All cables from the CNC cabinet and the coolant tank plug into one end of our spark-erosion machine. This plate closes the window there and holds the sockets. Sizes run from the window's centre, seen from outside.
- Window in the iron bed: 220 wide, 64 high. M5 threads at 121 to either side, 41 above and below.
- Seven round sockets in one row. Their threads, from left to right: M20, M20, M20, M16, M20, M20, M16.
- Each is held from behind by a nut: 24 mm across flats for M20, 19 for M16. The nuts must fit inside the window.
- A steel shelf, which takes the cables' pull, is welded to the back. Its foot is 212 long and lies 16 to 28 below the sockets' centre line.
- Plugs are pushed in and pulled out by hand; emulsion may splash.
- Quantity: 60 a year.

Seven sockets must fit in one row behind a 220 mm window, on a plate that a shelf can be welded to. A flat blank of DC01 sheet, 1.52 mm thick, does this. It is laser cut with all its holes, and powder coated once the shelf is on.

The sockets stand 30 mm apart. An M20 nut measures 24 / cos 30° = 27.7 mm over its corners, so 2.3 mm stays between neighbours. The outermost nut ends 104 mm from the middle, inside the window's 110. Downward the corners reach 13.9 mm, clear of the shelf's foot at 16.

The holes are 0.3 mm larger than the threads: 20.3 and 16.3 mm.

The plate measures 260 x 100 mm, with 5 mm corners. It laps over the iron by 20 mm at the ends and 18 mm above and below, which leaves room for four 5.5 mm screw holes outside the window.

The plate is earthed through its four screws. The mains inlet and the pump outlet carry 230 V, and powder all over would part the plate from the earthed bed: a loose core could make it live under the operator's hand. So a circle of 12 mm round each screw hole is masked on the outer face before coating, and a toothed washer, 10 mm across, goes under each M5 head. Its teeth bite the bare steel, and the screw carries the earth on into the bed's thread, which must be free of paint. A dab of varnish over head and washer, once the screws are tight, keeps the emulsion off the 1 mm of steel that stays bare around them.

The part in CadQuery (millimetres):

```python
"""Socket plate."""

import cadquery as cq

SHEET = 1.52  # 16 gauge
M5_CLEARANCE = 5.5  # the outer face is masked 12 wide round each of these holes: the screws earth the plate
SOCKET_PLATE = (130, 50)
SOCKETS = {  # piece, thread, pitch, poles: no lead fits another's socket, and what gives out 230 V has sleeves, not pins
    "wire pulses": ("Wire pulse socket", 20, 1, 2), "work pulses": ("Work pulse socket", 20, 1, 4), "feed": ("Feed socket", 20, 1, 14), "taper": ("Taper socket", 16, 1, 8),
    "pump": ("Pump outlet", 20, 1.5, 3), "mains": ("Mains inlet", 20, 1.5, 3), "release": ("Release socket", 16, 1, 5)}
SOCKETS_X = dict(zip(SOCKETS, range(-90, 91, 30)))

plate = (
    cq.Workplane("XY")
    .box(2 * SOCKET_PLATE[0], 2 * SOCKET_PLATE[1], SHEET, centered=(True, True, False))
    .edges("|Z")
    .fillet(5)
)
for name, x in SOCKETS_X.items():
    plate = plate.faces(">Z").workplane(origin=(x, 0, SHEET)).hole(SOCKETS[name][1] + 0.3)

result = (
    plate.faces(">Z")
    .workplane(origin=(0, 0, SHEET))
    .rarray(2 * (SOCKET_PLATE[0] - 9), 2 * (SOCKET_PLATE[1] - 9), 2, 2)
    .hole(M5_CLEARANCE)
)
```
